Our drone holds its height by a pressure sensor on top of its circuit board. The rotors draw air through the canopy, and both that wind and daylight upset the reading. Cover the sensor and the capacitors beside it so that still air pressure gets through, but draughts and light don't.

Take the sensor's centre on the board's top face as datum. Two mounting grommets stand left and right, and their edges are 3.7 mm from the centre. The camera's holder leans in from ahead and is 2.9 mm away at a height of 3 mm. Nothing stands close behind or above.

The cover must not press hard on the sensor. The board reaches about 65 °C in hover on a hot day. One per craft, 30,000 a year.

Open-cell foam suits this: pressure passes through its pores, while wind and light are stopped on the way. It also yields over the sensor and the capacitors, so the underside can stay flat and needs no pocket.

I cover as much board round the sensor as the neighbours allow. A block 5 mm wide leaves 1.2 mm to each grommet. At 4.4 mm long it ends 2.2 mm ahead of the centre, 0.7 mm short of the camera's holder. It is 3 mm thick, so plenty of foam is left above the parts that sink into it.

The corners have a radius of 1 mm. The outline is constant through the thickness, so the piece is die-cut from sheet, with adhesive on its rim only to keep the pores over the sensor open.

CAD program (build123d, mm):

```python
"""Barometer foam."""

from build123d import *

FOAM, FOAM_R = (4.4, 5, 3), 1
size = FOAM
corner = FOAM_R

with BuildPart() as pad:
    with BuildSketch():
        RectangleRounded(*size[:2], corner)
    extrude(amount=size[2])

result = pad.part
```
